We need the outlet end of the exhaust muffler on a hand-held air tool. It sits under the foot of the pistol grip, below the user's hand.

Take the lower face of the steel muffler base as datum, with the axis pointing down. The base has a smooth 12.5 mm bore, 8 mm deep, ending at a ledge round a 10.5 mm airway. A wire mesh disc, 12 mm across and 1 mm thick, lies on that ledge, and your part must keep it there. The base's lower face is a 17 mm hexagon.

Spent air reaches the muffler through a 6.5 mm and a 5 mm drilling; don't throttle it much below their joint area. It must leave forwards and downwards, away from hand and face. To the rear, the air regulator comes within 14 mm of the axis.

The air is wet and carries oil. If the outlet blocks, 6.9 bar pushes the part out with 0.69 × 123 = 85 N. Expect knocks. We build 4,000 a year.

The cup closes the muffler, holds the mesh and aims the air. I turn it from 6061-T6, which doesn't rust in wet air. Turning needs no mould or die at 4,000 a year.

A 7 mm spigot fills the 8 mm bore down to the 1 mm disc and traps its rim. At 12.555 mm it is a press fit, so there is no thread to cut. Holding 85 N takes 85 / (0.1 × π × 12.5 × 6.7) = 3.2 N/mm² of contact pressure; I estimate about 40. The 14.5 mm body forms the shoulder that stops it.

The 10.5 mm bore continues the airway. Four 1.4 mm slots, on one side only, slope 16 degrees towards the closed end and throw the air forwards and slightly down. They open about 50 mm², against 53 for the two drillings. With the cup tilted, one cutter depth serves all four, so they deepen from 3.6 to 7 mm. The deepest still leaves just over half the ring.

The round seat doesn't set the angle, so assembly must face the slots forwards.

The part in OpenSCAD (millimetres):

```openscad
// Muffler cup.

$fn = 96;

cup_d = 14.5;
cup_length = 20;
cup_corner = 2;
vents = 4;
vent_w = 1.4;
vent_first = 2.8;
vent_pitch = 4;
vent_depth = 3.6;
vent_angle = 16;
muffler_bore = 10.5;
cup_seat_d = 12.5;
cup_seat = 7;
cup_fit = 0.055;
cup_floor = 1.5;
edge = 0.3;
eps = 0.01;

// The turned outside: a seat with a broken edge, then the round-cornered cup.
module cup_body() {
    seat_r = (cup_seat_d + cup_fit) / 2;
    corner_steps = 24;

    rotate_extrude()
        polygon([
            [0, -cup_seat],
            [seat_r - edge, -cup_seat],
            [seat_r, -cup_seat + edge],
            [seat_r, 0],
            [cup_d / 2, 0],
            for (i = [0 : corner_steps])
                let (a = 90 * i / corner_steps)
                    [cup_d / 2 - cup_corner + cup_corner * cos(a),
                     cup_length - cup_corner + cup_corner * sin(a)],
            [0, cup_length]
        ]);
}

// Sloping slots, sawn through one side of the cup.
module vent_slots() {
    rotate([90, 0, 0])
        linear_extrude(height = 2 * cup_d, center = true)
            translate([cup_d / 2, vent_first])
                rotate(vent_angle)
                    for (k = [0 : vents - 1])
                        translate([-vent_depth, k * vent_pitch - vent_w / 2])
                            square([vent_depth + cup_d, vent_w]);
}

difference() {
    cup_body();
    translate([0, 0, -cup_seat - eps])
        cylinder(d = muffler_bore, h = cup_seat + cup_length - cup_floor + eps);
    vent_slots();
}
```
